A control housing hangs inside a nitrogen-filled cabinet, and its buttons, power socket and gas inlet reach out through the side wall. This part keeps the chamber's gas from escaping through those openings.

Positions are from the gas inlet's axis, forwards and upwards:
- The housing's flat face runs from 139 forwards to 11 behind, and from 26.2 below to 12.2 above.
- Two rigid posts hold that face 3 mm from the wall.
- Openings in the wall: inlet, 12 mm diameter; socket, 13 mm, at 61 forwards and 9 below; a slot 13 wide for two buttons, with end centres at 88.5 and 102 forwards and 9 below; posts, 6 mm, at 114 forwards and 19.5 below, and at 11 forwards and 5.5 above.
- The chamber stands at about 0.1 kPa, or 0.6 kPa in a fault.
- 15 to 35 °C, dry nitrogen, 300 a year.

With the gap fixed at 3 mm by the posts, the choice is how thick the free pad should be. I take 4.5 mm of soft closed-cell foam: squeezed by a third, it presses on both faces, and closed cells let no gas through sideways.

Its openings repeat those of the wall, so foam surrounds every one of them. The outline is 131 x 38.4 mm with 1.5 mm corners and stays within the housing's face. The narrowest band, between the front post's hole and the pad's front edge, is 3 mm wide, as much as the squeezed thickness.

Laser cutting needs no knife tool, and at 300 a year that is the cheaper way.

CAD program (OpenSCAD, mm):

```openscad
// Wall pad. Closed-cell foam that seals the module round the wall's openings; drawn free.
// x runs backwards and y up, with the gas inlet's axis at [146, 7]; z = 0 lies on the housing's face.

$fn = 96;

BOX_FRONT = 7;
BOX_L = 150;
BOX_H = 41;
SHEET = 1;
BOX_BACK = BOX_FRONT + BOX_L;
COVER_PLAY = 0.6;
CHASSIS_H = BOX_H - 2 * SHEET - COVER_PLAY;
CORNER_R = 1.5;
PLATE_FRONT = 26;
PAD_T = 4.5;
POST_ROOM = 6;
BUTTONS = [[44, -2], [57.5, -2]];
SOCKET = [85, -2];
INLET = [146, 7];
BOX_SCREWS = [[32, -12.5], [135, 12.5]];
NUT_ROOM = 13;
INLET_HOLE = 12;

// Room for buttons, socket, inlet and screws in the wall and its pad.
module control_openings() {
    hull()
        for (p = BUTTONS)
            translate(p) circle(d = NUT_ROOM);
    translate(SOCKET) circle(d = NUT_ROOM);
    translate(INLET) circle(d = INLET_HOLE);
    for (p = BOX_SCREWS)
        translate(p) circle(d = POST_ROOM);
}

linear_extrude(PAD_T)
    difference() {
        translate([PLATE_FRONT, -CHASSIS_H / 2])
            offset(r = CORNER_R) offset(delta = -CORNER_R)
                square([BOX_BACK - PLATE_FRONT, CHASSIS_H]);
        control_openings();
    }
```
